- Carries a robot's touch screen, a camera and two floor sensors on its frame.
- Datum: lower front edge of the screen; x across, y back, z up along the glass.
- Screen: 262 × 158 × 12 mm, 0.52 kg, four M4 threads 7 mm deep on a 75 mm square centred at z 85. Its display is 244 × 136 mm and begins at z 11. Touched with up to 50 N.
- Frame: two pads on the plane y 24, with 4.5 mm holes at x ±116, z 46 and 102, screwed from behind.
- Cable neck: 44 mm tube ending at y 25, z 85, with a slot underneath, 10 mm wide, open at that end and running back to y 92.
- Camera: 90 × 25 × 25 mm, M4 threads 60 mm apart in its back. Its lens face is at y 41, z 1, looking down and 32 degrees forward. Its lead must reach the slot, plugged in before assembly.
- Floor sensors: M16, at (±78, 36, 8), looking down, splayed 9 degrees outward.
- Indoors; one a year.

The brief asks for four aimed parts on one back, each at its own angle. Printed in PA12 powder, they share one piece and need no adjusting.

The body is 302 mm wide, 142 mm high and 24 mm deep, with a 3 mm back wall. Behind the screen it is hollow, which gives the sensor leads a way to the neck. Solid columns of 16 mm diameter remain at the screen's four screws, counterbored to leave 5 mm under each head. A lip at the bottom takes the screen's lower edge as it slides in from above. The lip rises to z 10 and ends 1 mm below the display. At z 14 it would hide the lowest 3 mm of the display along its middle 130 mm.

M4 inserts at x ±116 meet the frame pads. A touch at the screen's edge, x 131, is then only 15 mm outside the supports.

The camera sits in a close pocket. A straight duct of 20 mm bore rises from its back to the neck's slot, so the plug stays in when the housing slides on. The neck's socket is 46 mm, 1 mm clear all round, so the tube carries no load. The floor sensors have pods open to the hollow.

The part in CadQuery (millimetres):

```python
"""Screen housing."""

import cadquery as cq

WALL = 3
PLAY = 0.3
SONAR_D = 16
DROP_WALL = 4
SCREEN_W = 262
SCREEN_T = 12
VESA, VESA_Z = 75, 85  # VESA MIS-D 75, four M4
HOUSING_W, HOUSING_H, HOUSING_T, WING_Z = 302, 142, 24, (16, 120)
LIP_W, LIP_H, LIP_T = (152, 126), 10, 4  # the display begins at z 11
PAD_X, PAD_Z, PAD_SCREWS, PAD_T = 116, 74, 56, 5
NECK_D = 44
CAMERA = cq.Location((0, 41, 1), (-32, 0, 0))
CAMERA_SIZE, CAMERA_HOLES = (90, 25, 25), 60
DUCT_D, DUCT_L, NECK_SLOT_W, NECK_SLOT_Y = 26, 68, 10, 92
DROP_AT, DROP_SPLAY, DROP_POD_W, DROP_POD_H = (78, 36, 8), 9, 32, 68
CLEAR = {3: 3.4, 4: 4.5, 5: 5.5, 6: 6.6}
INSERT_L = {4: 8, 5: 10, 6: 12}

HEAD_DROPS = [cq.Location((s * DROP_AT[0], *DROP_AT[1:]), (0, -s * DROP_SPLAY, 0)) for s in (1, -1)]


def zone(x, y, z):
    return cq.Workplane(origin=(x[0], y[0], z[0])).box(x[1] - x[0], y[1] - y[0], z[1] - z[0], centered=False)


def rounded(w, h, r):
    return cq.Sketch().rect(w, h).vertices().fillet(r)


def arch(plane, r, depth, height):
    """A half-round column with a straight foot that reaches depth towards the screen."""
    return (
        plane.moveTo(-r, -depth)
        .lineTo(r, -depth)
        .lineTo(r, 0)
        .threePointArc((0, r), (-r, 0))
        .close()
        .extrude(height)
    )


side = SCREEN_W / 2 + PLAY
under_neck = VESA_Z - NECK_D / 2 - 2
neck = cq.Workplane("ZX", origin=(0, HOUSING_T, VESA_Z))
pads = cq.Workplane("ZX", origin=(0, HOUSING_T, PAD_Z))
camera = cq.Workplane(cq.Plane(CAMERA))
camera_back = camera.workplane(offset=CAMERA_SIZE[2])

# the wings
wing = (
    cq.Workplane("YZ", origin=(side, 0, 0))
    .rect(HOUSING_T, HOUSING_H, centered=False)
    .workplane(offset=HOUSING_W / 2 - side)
    .moveTo(SCREEN_T, WING_Z[0])
    .rect(HOUSING_T - SCREEN_T, WING_Z[1] - WING_Z[0], centered=False)
    .loft()
)
body = wing.mirror("YZ", union=True).union(zone((-side, side), (SCREEN_T, HOUSING_T), (0, HOUSING_H)))

# hollow behind the screen
hollow = (
    cq.Workplane("XZ", origin=(0, HOUSING_T - WALL, HOUSING_H / 2))
    .placeSketch(rounded(2 * PAD_X - 16, HOUSING_H - 2 * WALL, 6))
    .extrude(HOUSING_T)
)
bosses = (
    cq.Workplane("XZ", origin=(0, HOUSING_T - WALL, VESA_Z))
    .rarray(VESA, VESA, 2, 2)
    .circle(16 / 2)
    .extrude(HOUSING_T)
)
body = body.cut(hollow.cut(bosses))

# the lip
lip = (
    cq.Workplane("XZ", origin=(0, -PLAY, 0))
    .polyline([
        (-LIP_W[0] / 2, -LIP_T),
        (LIP_W[0] / 2, -LIP_T),
        (LIP_W[1] / 2, LIP_H),
        (-LIP_W[1] / 2, LIP_H),
    ])
    .close()
    .extrude(LIP_T)
)
lip_x = (-LIP_W[0] / 2 + WALL, LIP_W[0] / 2 - WALL)
body = (
    body.union(zone(lip_x, (SCREEN_T, SCREEN_T + WALL), (-1, 1)))
    .union(zone(lip_x, (-1, SCREEN_T + WALL), (-LIP_T, -PLAY)))
    .union(lip)
)

# socket for the neck
body = (
    body.union(neck.circle(NECK_D / 2 + WALL + 1).extrude(10))
    .cut(neck.circle(NECK_D / 2 + 1).extrude(20))
    .cut(neck.circle(NECK_D / 2 - WALL).extrude(10, both=True))
)

# pod for the depth camera
pod = (
    camera.workplane(offset=8)
    .placeSketch(rounded(CAMERA_SIZE[0] + 7, CAMERA_SIZE[1] + 7, 8))
    .extrude(CAMERA_SIZE[2] - 8 + PAD_T)
)
body = body.union(pod).union(
    zone((-CAMERA_SIZE[0] / 2 + 5, CAMERA_SIZE[0] / 2 - 5), (HOUSING_T - 1, 42), (17, 30))
)

# its duct, a web, and the strip that covers the neck's slot
web = (
    cq.Workplane("YZ")
    .polyline([(HOUSING_T - 1, 29), (58, 29), (78, under_neck), (HOUSING_T - 1, under_neck)])
    .close()
    .extrude(WALL / 2, both=True)
)
strip = zone(
    (-NECK_SLOT_W / 2 - WALL, NECK_SLOT_W / 2 + WALL), (HOUSING_T + 2, 76), (under_neck - 2, under_neck + 4)
)
body = (
    body.union(camera_back.circle(DUCT_D / 2).extrude(DUCT_L))
    .union(web)
    .union(strip)
    .cut(neck.circle(NECK_D / 2 + 1).extrude(2 * NECK_SLOT_Y))
    .cut(camera_back.circle(DUCT_D / 2 - WALL).extrude(DUCT_L))
    .cut(
        camera_back.placeSketch(rounded(CAMERA_SIZE[0] + 1, CAMERA_SIZE[1] + 1, 5)).extrude(-2 * CAMERA_SIZE[2])
    )
    .cut(
        camera_back.pushPoints([(-CAMERA_HOLES / 2, 0), (CAMERA_HOLES / 2, 0)])
        .circle(CLEAR[4] / 2)
        .extrude(PAD_T)
    )
)

# pods for the drop sensors, open to the hollow behind the screen
for place in HEAD_DROPS:
    drop = cq.Workplane(cq.Plane(place))
    body = (
        body.union(arch(drop, DROP_POD_W / 2, DROP_AT[1] - HOUSING_T + 1, DROP_POD_H))
        .cut(
            arch(
                drop.workplane(offset=DROP_WALL),
                DROP_POD_W / 2 - WALL,
                DROP_AT[1] - SCREEN_T,
                DROP_POD_H - DROP_WALL - WALL,
            )
        )
        .cut(drop.circle(SONAR_D / 2 + PLAY).extrude(DROP_WALL))
    )

body = (
    body.copyWorkplane(neck)
    .rarray(VESA, VESA, 2, 2)
    .cboreHole(CLEAR[4], 10, HOUSING_T - SCREEN_T - PAD_T, depth=HOUSING_T - SCREEN_T)
)

# holes for heat-set inserts, with a lead-in
body = (
    body.copyWorkplane(pads)
    .rarray(PAD_SCREWS, 2 * PAD_X, 2, 2)
    .cskHole(4 + 1, 4 + 1 + 2 * 0.4, 90, depth=INSERT_L[4] + 2)
)

result = body
```
